This piece carries a guide rail and a gear rack along one beam of a robot track module.

Datum: the centreline of the beam's top face at the module's mid-length, with x toward the middle of the track.

1. It lies on a steel hollow beam 160 mm wide with 12 mm corner radii. The module is 2,400 mm long.
2. Rail: 34 mm wide, centred at x = −25, M8 screws at 80 mm pitch, the first 40 mm from the module's joint.
3. Rack: 29 mm wide, its back at x = 35 and its M8 screws at x = 46. Two racks of 1,018 mm, each with eight screws at 127.23 mm, the first half a pitch in, start from the module's joint end. That is either end, as two modules meet face to face.
4. Rail and rack both rest 17 mm above the beam.
5. An end stop is centred at x = −17, 60 mm from the outer end, with four M12 on 66 × 84 mm and two 12 mm dowels 66 mm apart.
6. Loads: 6 kN rack thrust; 21 kN on the end stop.
7. 400 a year.

The rail and rack must stay parallel over 2.4 m, and welding will pull any strip out of true. So I saw the strip 136 mm wide from 20 mm S235 plate, weld it on, and only then cut its seats and threads.

The 136 mm is the beam's flat, 160 less two 12 mm corners, which leaves the corners free for the welds. Two 3 mm deep seats bring rail and rack to the 17 mm level. Their side walls locate both parts. The rack's seat is open toward the track's middle, where the pinion runs.

Both rack patterns are tapped, 32 holes of which 16 are used, and the end stop's holes are at both ends. One strip then serves either module. The closest two rack threads are 17.5 mm apart, so 9.5 mm of steel remains between them.

Eight M8 screws at about 16 kN hold one rack by friction: 8 × 16 × 0.15 = 19 kN, against 6 kN.

CAD program (build123d, mm):

```python
"""Rack strip."""

import math
from collections import namedtuple
from build123d import *

CUT = Mode.SUBTRACT
ASIDE = Mode.PRIVATE
MIDDLE = ((0, 0),)


def grid(us, vs):
    return tuple((u, v) for u in us for v in vs)


def row(count, pitch):
    return tuple((k - (count - 1) / 2) * pitch for k in range(count))


def oblong(u0, u1, v0, v1, r=0):
    return ((u0, v0, r), (u1, v0, r), (u1, v1, r), (u0, v1, r))


Gear = namedtuple("Gear", "module teeth width thin")  # thin: what comes off a tooth for backlash
Bolts = namedtuple("Bolts", "places m length")


def sign(way):
    return 1 if way[0] == "+" else -1


TRACK_X, BED_END, MODULE = 270, 1100, 2400
MODULES = (BED_END - MODULE / 2, BED_END - 1.5 * MODULE)
BED_MIDDLE = BED_END - MODULE
BEAM_X = 360
STRIP = (136, 20)
SEAT_DEPTH = 3
RAIL_X = 385
RAIL_PITCH = 80
RAIL = (34, 29, 2260)  # size 35 profile rail, one length a module; the matched ends butt over the splice
TRACK_PINION = Gear(3, 28, 28, 0.015)
RACK_BACK = 325
RACK_TEETH = 108
RACK_SCREWS = 8
RACK_HOLE_X = 11
RACK_LENGTH = RACK_TEETH * math.pi * TRACK_PINION.module
RACK_HOLES = grid((RACK_HOLE_X,), row(RACK_SCREWS, RACK_LENGTH / RACK_SCREWS))
RACKS = tuple(BED_MIDDLE - y for y in row(2 * len(MODULES), RACK_LENGTH))
STOP_X = 377
STOP_Y = MODULE - 60
STOP_BOLTS, STOP_DOWELS = Bolts(grid((-33, 33), (-42, 42)), 12, 110), grid((-33, 33), (0,))
LIMIT_AT = (580, -380)
FLAG_Y = (-175, -825)
FLAG_BOLTS = Bolts(grid((0,), (-50, 50)), 6, 30)
AXES = {"X": Vector(1, 0, 0), "Y": Vector(0, 1, 0), "Z": Vector(0, 0, 1)}


def point(axis, level, u=0, v=0):
    return Vector({"X": (level, u, v), "Y": (u, level, v), "Z": (u, v, level)}[axis])


def across(axis, level):
    return {"X": Plane.YZ.offset(level), "Y": Plane.XZ.offset(-level), "Z": Plane.XY.offset(level)}[axis]


def spots(way, level, places=MIDDLE, centre=(0, 0)):
    """Locations on the face that looks that way, their z pointing out of it."""
    axis = way[1]
    side = AXES["Y" if axis == "X" else "X"]
    return [Plane(point(axis, level, u + centre[0], v + centre[1]), side, AXES[axis] * sign(way)).location for u, v in places]


def outline(corners):
    """A sketch of straight lines with rounded corners."""
    tips, turns = [Vector(c[0], c[1]) for c in corners], []
    for k, (tip, corner) in enumerate(zip(tips, corners)):
        radius = corner[2] if len(corner) > 2 else 0
        back, on = (tips[k - 1] - tip).normalized(), (tips[(k + 1) % len(tips)] - tip).normalized()
        half = math.radians(back.get_angle(on)) / 2
        if radius and half < 1.57:
            run = radius / math.tan(half)
            turns.append((tip + back * run, tip + (back + on).normalized() * (radius / math.sin(half) - radius), tip + on * run))
        else:
            turns.append((tip,))
    edges = []
    for turn, following in zip(turns, turns[1:] + turns[:1]):
        if len(turn) == 3:
            edges.append(Edge.make_three_point_arc(*turn))
        edges.append(Edge.make_line(turn[-1], following[0]))
    return Face(Wire(edges))


def prism(axis, corners, start, end, mode=Mode.ADD):
    """Extrudes an outline along an axis."""
    return extrude(across(axis, start) * outline(corners), amount=end - start, dir=AXES[axis], mode=mode)


def block(x0, x1, y0, y1, z0, z1, r=0, mode=Mode.ADD):
    return prism("Z", oblong(x0, x1, y0, y1, r), z0, z1, mode)


def turned(axis, profile, centre=(0, 0), mode=Mode.ADD):
    """Revolves a profile about an axis."""
    origin, radial = point(axis, 0, *centre), Vector(0, 0, -1) if axis != "Z" else AXES["X"]
    plane = Plane(origin, radial, radial.cross(AXES[axis]))
    return revolve(plane * outline(profile), Axis(origin, AXES[axis]), mode=mode)


def bore_out(way, level, places, profile, centre=(0, 0)):
    cutter = turned("Z", profile, mode=ASIDE).solid()
    add([place * cutter for place in spots(way, level, places, centre)], mode=CUT)


def drilled(way, level, places, d, depth, centre=(0, 0)):
    bore_out(way, level, places, oblong(0, d / 2, -depth, 0), centre)


def reamed(way, level, places, d, depth, centre=(0, 0)):
    """Blind H7 holes for dowels."""
    bore_out(way, level, places, ((0, 0), (d / 2, 0), (d / 2, -depth), (0, -depth - d / 2 * math.tan(math.radians(20)))), centre)


def strip_seats(rack):
    """The grooves along a strip, from x to x: the rail's, and on a rack strip the rack's too."""
    rail = (RAIL_X - BEAM_X) * (-1 if rack else 1)
    seats = [(rail - RAIL[0] / 2 - 0.05, rail + RAIL[0] / 2 + 0.05)]
    return seats + [(BEAM_X - RACK_BACK, STRIP[0] / 2 + 2)] * rack


rack = True

width, thick = STRIP
rail, stop = sum(strip_seats(rack)[0]) / 2, (STOP_X - BEAM_X) * (-1 if rack else 1)
with BuildPart() as strip:
    block(-width / 2, width / 2, -MODULE / 2, MODULE / 2, 0, thick)
    for x0, x1 in strip_seats(rack):
        block(x0, x1, -MODULE / 2, MODULE / 2, thick - SEAT_DEPTH, thick, mode=CUT)
    drilled("-Z", 0, grid((rail,), row(MODULE // RAIL_PITCH, RAIL_PITCH)), 8, thick)
    for y in row(2, 2 * STOP_Y - MODULE):
        drilled("-Z", 0, STOP_BOLTS.places, STOP_BOLTS.m, thick, (stop, y))
        reamed("+Z", thick, STOP_DOWELS, 12, 13, (stop, y))
    if rack:
        for k, y in enumerate(RACKS):  # both modules' patterns, so that one strip serves either
            drilled("-Z", 0, RACK_HOLES, 8, thick, (BEAM_X - RACK_BACK, y - MODULES[k // 2]))
    else:
        for y in FLAG_Y:
            drilled("-Z", 0, FLAG_BOLTS.places, FLAG_BOLTS.m, thick, (LIMIT_AT[0] - TRACK_X - BEAM_X, y))

result = strip.part
```
